This is the fixed part of an open outrunner motor on a spraying drone. Datum: motor axis and mounting face, z up. Below is a seat with a 30.2 mm pilot hole; M4 screws come up at x ±20, y ±26.5 and reach 8 mm in. Two 12 × 28 × 8 mm bearings stand with their lower faces at z 5 and z 28; 15 mm spacers part their inner rings and their outer rings. The shaft pulls upward on the bearings with 139 N; under the lower one it carries a clip and an 18 mm shim. The stator has a 54 mm bore, is 20 mm long and starts at z 19; its coils hang 4 mm lower. It reacts 5.5 N m, and the air gap to the magnets is 0.4 mm. The spinning bell is 88 mm across and begins at z 14. Leads drop at x 36. Rain and wash water get in, and air must too. 12,000 a year.

The 0.4 mm air gap rules this part: the bearings and stator must share one axis. I die-cast it in A380 and then turn the 28 mm bore and the 53.92 mm stator seat in one chucking. Two rings rise from a 3 mm floor, one for the bearings and one for the stator. The stator is bonded: 5.5 N m at 27 mm radius is 204 N over 3,390 mm², only 0.06 MPa.

The lower bearing rests on a shoulder with a 25 mm opening that clears the shim. Thrust pulls upward, so a circlip groove above the upper bearing takes it.

Eight 11.5 mm holes at 36 mm radius pass leads, air and water. Two 5 mm drains empty the trough between the rings. The 92 mm rim stops at z 13, 1 mm below the bell, and the tapped bosses end 3 mm under the coils.

The part in CadQuery (millimetres):

```python
"""Motor base. Heights here are 24 more than in the brief: the mounting face lies at z = 24."""

import math
import cadquery as cq

CAST_DRAFT = 2  # die castings
MOTOR_SCREW = (20, 26.5)
MOTOR_TAP, MOTOR_TAP_DEPTH = 4, 13.5
SEAT_Z, PILOT_D, PILOT_H = 24, 30, 2
BASE_D, BASE_FLOOR, BASE_RIM = 92, 27, 37
BEARING = (12, 28, 8)  # 6001
BEARING_ZS = (29, 52)
BEARING_TUBE_D, SHOULDER_D, HUB_TOP = 35, 25, 63
STATOR_BORE = 54
STATOR_Z = 43
GLUE_PLAY = 0.08  # on the diameter, for retaining compound
BASE_HOLE_R, BASE_HOLE_D = 36, 11.5  # for the leads, cooling and draining
DRAIN_D, DRAIN_DRAFT, DRAIN_R = 5, 7, 21  # two cored drains in the trough round the bearing tube
BORE_GROOVE = (29.4, 1.3)
UP, DOWN = cq.Vector(0, 0, 1), cq.Vector(0, 0, -1)


def tan(degrees):
    return math.tan(math.radians(degrees))


def corners(x, y):
    return [(x, y), (-x, y), (-x, -y), (x, -y)]


def polar(radius, degrees):
    """A point at a radius on a line from the centre."""
    return radius * math.cos(math.radians(degrees)), radius * math.sin(math.radians(degrees))


def revolved(profile):
    """A solid of revolution about the Z axis, from its (radius, height) corners."""
    return cq.Workplane("XZ").polyline(profile).close().revolve(360, (0, 0, 0), (0, 1, 0))


def posts(points, z, d, length, draft=0, way=UP):
    """Round posts that narrow by their draft from their feet."""
    post = cq.Solid.makeCone(d / 2, d / 2 - length * tan(draft), length, cq.Vector(0, 0, 0), way)
    return cq.Workplane("XY", origin=(0, 0, z)).pushPoints(points).eachpoint(lambda loc: post.moved(loc), True)


BASE_WINDOWS = (-23, 0, 23, 90, 157, 180, 203, 270)
BEARING_TOP = BEARING_ZS[1] + BEARING[2]
STATOR_SEAT = STATOR_BORE - GLUE_PLAY


def motor_base_casting():
    r, tube_r, seat_r, bore_r = BASE_D / 2, BEARING_TUBE_D / 2, STATOR_BORE / 2, BEARING[1] / 2
    x, y = MOTOR_SCREW
    return (
        revolved([
            (bore_r - 2.6, BEARING_ZS[0] + 0.5), (bore_r - 2.1, SEAT_Z - PILOT_H),
            (PILOT_D / 2 - 0.1, SEAT_Z - PILOT_H), (PILOT_D / 2, SEAT_Z), (r, SEAT_Z),
            (r - 0.4, BASE_RIM), (r - 2.4, BASE_RIM), (r - 3, BASE_FLOOR),
            (seat_r + 2.2, BASE_FLOOR), (seat_r + 1.6, STATOR_Z + 0.4), (seat_r + 0.8, STATOR_Z + 0.4),
            (seat_r + 0.3, HUB_TOP), (seat_r - 2, HUB_TOP),
            (seat_r - 3.1, BASE_FLOOR), (tube_r + 0.6, BASE_FLOOR), (tube_r - 0.5, HUB_TOP),
            (bore_r - 0.4, HUB_TOP), (bore_r - 1.4, BEARING_ZS[0] + 0.5),
        ])
        .union(posts(corners(x, y), BASE_FLOOR - 1, 9.6, BASE_RIM - BASE_FLOOR, CAST_DRAFT))
        .union(posts(corners(0.9 * x, 0.9 * y), BASE_FLOOR - 1, 8, BASE_RIM - BASE_FLOOR, CAST_DRAFT))
        .cut(posts([polar(BASE_HOLE_R, angle) for angle in BASE_WINDOWS], SEAT_Z, BASE_HOLE_D, 5, -3))
        .cut(posts([(0, DRAIN_R), (0, -DRAIN_R)], BASE_FLOOR, DRAIN_D, BASE_FLOOR - SEAT_Z, DRAIN_DRAFT, DOWN))
    )


bore_r, seat_r, (groove_d, groove_w) = BEARING[1] / 2, STATOR_SEAT / 2, BORE_GROOVE

# turned in one chucking: bearing bore, circlip groove, top and stator seat
turning = revolved([
    (0, 0), (SHOULDER_D / 2, 0), (SHOULDER_D / 2, BEARING_ZS[0]), (bore_r, BEARING_ZS[0]),
    (bore_r, BEARING_TOP), (groove_d / 2, BEARING_TOP),
    (groove_d / 2, BEARING_TOP + groove_w), (bore_r, BEARING_TOP + groove_w), (bore_r, HUB_TOP - 0.5),
    (bore_r + 0.5, HUB_TOP), (seat_r - 0.5, HUB_TOP), (seat_r, HUB_TOP - 0.5), (seat_r, STATOR_Z),
    (seat_r + 4, STATOR_Z), (seat_r + 4, HUB_TOP + 2), (0, HUB_TOP + 2),
])

# tapped right through the posts
motor_base_holes = (
    cq.Workplane("XY", origin=(0, 0, SEAT_Z))
    .pushPoints(corners(*MOTOR_SCREW))
    .circle(MOTOR_TAP / 2)
    .extrude(MOTOR_TAP_DEPTH)
)

result = motor_base_casting().cut(turning).cut(motor_base_holes)
```
